Datum: shoulder axis and the arm's bolting face; (x, z) in mm, z toward the elbow axis at 290.

- Closes the near side of a robot's forked arm; 100 yearly.
- Arm: M6 at x ±40, z 112 and 148; 6 mm dowel at (40, 130), 6 proud.
- Shoulder bearing: bore 100, width 8, starting 2 inboard. A motor unit 88 across is withdrawn through it.
- Elbow hub, from outside: flange 80 × 4, shank 60, six M4 on a 71 circle. It aligns itself.
- Elbow face: 5.5 inboard. Its 10 mm stop pin, radius 47.5, ends 4 outboard and swings ±72° about z. Buffers: 13 × 9. Torque: 82 N m.
- Harness, 26 wide, outside; a branch enters at z 80 to 122. Strap posts M3: ±34, z 196 and 226.
- Other threads: cover M3 ±44, z 53 and 253; drum M3 (±53, 0); earth M4 (42, 80).

The shoulder journal and the stop's slot must be accurate, so I mill it from 6061-T6. The plate is 12 mm thick and follows the arm's outline.

The shoulder journal is part of the plate, 99.98 mm across, so the bearing slides on it. Its shoulder stops 0.5 mm short of the bearing. The 95 mm bore passes the 88 mm motor unit and leaves a journal wall of 2.5 mm.

The journal locates the plate. The dowel therefore sits in a slot 9 mm long in z, and only clocks it. The elbow hub gets a 61 mm hole, 0.5 mm wide all round, and is screwed down once it has found its place.

The stop pin runs in an arc slot with a buffer at each end. It brings 82 / 0.0475 = 1.7 kN, so the plate grows to 16.5 mm there and keeps 7.5 behind the slot.

A channel 8 mm deep takes the harness.

CAD program (CadQuery, mm):

```python
"""Side support. The arm's bolting face lies at y = -62, and -y points outboard."""

import math
import cadquery as cq

UPPER_ARM = 290
LEAD = 0.5
PITCH = {2.5: 0.45, 3: 0.5, 4: 0.7, 5: 0.8, 6: 1, 8: 1.25, 10: 1.5, 12: 1.75}
CLEAR = {3: 3.4, 4: 4.5, 5: 5.5, 6: 6.6, 10: 11}
HEAD_W = 60
ARM_R, ARM_TIP_R, ARM_WAIST = 65, 59, (-52, 150)
ARM_IN, ARM_OUT = 62, 74
FRAME_W = 56.5


def side(y):
    """The sketch plane at y, with x and z as its axes."""
    return cq.Workplane("XZ", origin=(0, y, 0))


def rods(spots, d, y0, y1):
    """Cylinders along y, from y0 up to y1."""
    return side(y1).pushPoints(spots).circle(d / 2).extrude(y1 - y0)


def pocket(x, z, y0, y1, r):
    """A block between limits on each axis, its edges along y rounded."""
    return (
        side(y1)
        .center((x[0] + x[1]) / 2, (z[0] + z[1]) / 2)
        .rect(x[1] - x[0], z[1] - z[0])
        .extrude(y1 - y0)
        .edges("|Y")
        .fillet(r)
    )


def tapped(spots, d, depth):
    """Blind threads in the outboard face. A blind hole is drilled on past its thread."""
    thread = rods(spots, d, -ARM_OUT, depth - ARM_OUT)
    drill = rods(spots, d - PITCH[d], -ARM_OUT, depth + 3 * PITCH[d] - ARM_OUT)
    return thread.union(drill)


def polar(r, degrees, about=(0, 0)):
    return about[0] + r * math.cos(math.radians(degrees)), about[1] + r * math.sin(math.radians(degrees))


def ring(pcd, count, start=0, about=(0, 0)):
    return [polar(pcd / 2, start + 360 * k / count, about) for k in range(count)]


def grid(us, vs):
    return [(u, v) for u in us for v in vs]


CENTRE = [(0, 0)]
J2_BEARING = (100, 116, 8)
J3_BEARING = (60, 78, 10)
JOURNAL_PLAY, FLOAT = 0.02, 0.5  # the reducers locate the joints: each support bearing slides on its journal, so far clear of the shoulder
J3_STOP_R, J3_STOP_PIN, SUPPORT_BOSS_R, TRUNNION_BORES = 47.5, (10, 24), 56, (95, 48)
TRUNNION_D, TRUNNION_T, TRUNNION_PCD = 80, 4, 71  # the flange of the J3 trunnion
DRUM_EARS = grid((-53, 53), (0,))
STRAP_Z = (196, 226)
STRAP_X = 34
DUCT_Y = -66
BUFFERS = {"J3": (13, 0, 9)}  # urethane rings and plugs of the stops: outside, bore, height


def stop_slot(about, r, middle, swing, pin, buffer, y0, y1):
    """An arc for a stop pin of diameter pin, which meets the buffer at each end after swing degrees from the middle."""
    half = swing + 2 * math.degrees(math.asin((pin + buffer[0]) / 4 / r))
    a, b = middle - half, middle + half
    ends = [polar(r, a, about), polar(r, b, about)]
    w = (pin + 1) / 2
    slot = (
        side(y1)
        .moveTo(*polar(r + w, a, about))
        .threePointArc(polar(r + w, middle, about), polar(r + w, b, about))
        .threePointArc(polar(w, b + 90, ends[1]), polar(r - w, b, about))
        .threePointArc(polar(r - w, middle, about), polar(r - w, a, about))
        .threePointArc(polar(w, a - 90, ends[0]), polar(r + w, a, about))
        .close()
        .extrude(y1 - y0)
    )
    return slot.union(rods(ends, buffer[0], y0, y1))


SUPPORT_BOLTS, SUPPORT_DOWEL, COVER_POSTS = grid((-40, 40), (112, 148)), (40, 130), grid((-44, 44), (53, 253))
J3_AT = [(0, UPPER_ARM)]


def arm():
    """Straight in front, hollowed behind."""
    lean = math.degrees(math.asin((ARM_R - ARM_TIP_R) / UPPER_ARM))
    bottom, top = polar(ARM_R, lean), polar(ARM_TIP_R, lean, J3_AT[0])
    back = (ARM_WAIST[0] ** 2 + ARM_WAIST[1] ** 2 - ARM_R ** 2) / (2 * (ARM_R + ARM_WAIST[0]))
    a, b = ARM_R + back, ARM_TIP_R + back
    z = (a * a - b * b + UPPER_ARM ** 2) / (2 * UPPER_ARM)
    x = -math.sqrt(a * a - z * z)
    low, high = (x * ARM_R / a, z * ARM_R / a), (x * ARM_TIP_R / b, UPPER_ARM + (z - UPPER_ARM) * ARM_TIP_R / b)
    return (
        side(-ARM_IN)
        .moveTo(*bottom)
        .lineTo(*top)
        .threePointArc((0, UPPER_ARM + ARM_TIP_R), high)
        .threePointArc((x + back, z), low)
        .threePointArc((0, -ARM_R), bottom)
        .close()
        .extrude(ARM_OUT - ARM_IN)
    )


SUPPORT_STEPS = [  # centre, diameter, the y that it reaches
    (CENTRE, J2_BEARING[0] + 4, -HEAD_W - FLOAT),
    (J3_AT, 2 * SUPPORT_BOSS_R, -FRAME_W - 1),
    (CENTRE, J2_BEARING[0] - JOURNAL_PLAY, J2_BEARING[2] - HEAD_W),
]

plate = arm()
for at, d, y in SUPPORT_STEPS:
    plate = plate.union(rods(at, d, -ARM_IN, y))
plate = plate.faces(">Y").edges().chamfer(LEAD)

# the J2 journal locates the plate and a dowel in a slot clocks it; the J3 trunnion finds its own place in a wide hole
plate = plate.cut(rods(CENTRE, TRUNNION_BORES[0], -ARM_OUT - 1, J2_BEARING[2] - HEAD_W + 1))
plate = plate.faces("<Y").edges(cq.selectors.RadiusNthSelector(0)).chamfer(2.5)

seat_y = TRUNNION_T - ARM_OUT
plate = (
    plate
    .cut(rods(J3_AT, TRUNNION_D + 1, -ARM_OUT, seat_y))
    .cut(rods(J3_AT, J3_BEARING[0] + 1, seat_y, -FRAME_W))
    .cut(rods(ring(TRUNNION_PCD, 6, 0, J3_AT[0]), 4, seat_y, -FRAME_W))
)

# duct and window
plate = (
    plate
    .cut(pocket((-28, 28), (70, STRAP_Z[1] + 18), -ARM_OUT, DUCT_Y, 10))
    .cut(pocket((-24, 24), (80, 122), DUCT_Y, -ARM_IN + 0.5, 10))
)

# screws, cover posts and straps, drum screws, earth
plate = (
    plate
    .cut(rods(SUPPORT_BOLTS, CLEAR[6], -ARM_OUT, -ARM_IN + 0.2))
    .cut(tapped(COVER_POSTS + grid((-STRAP_X, STRAP_X), STRAP_Z), 3, 7.5))
    .cut(tapped(DRUM_EARS, 3, 7.5))
    .cut(tapped([(42, 80)], 4, 8))
)

# dowel slot and J3 stop
plate = plate.cut(
    pocket(
        (SUPPORT_DOWEL[0] - 3, SUPPORT_DOWEL[0] + 3),
        (SUPPORT_DOWEL[1] - 4.5, SUPPORT_DOWEL[1] + 4.5),
        -ARM_IN - 7,
        -ARM_IN,
        2.5,
    )
).cut(
    stop_slot(
        J3_AT[0], J3_STOP_R, 90, 72, J3_STOP_PIN[0], BUFFERS["J3"],
        -FRAME_W - 1 - BUFFERS["J3"][2], -FRAME_W - 0.5,
    )
)

result = plate
```
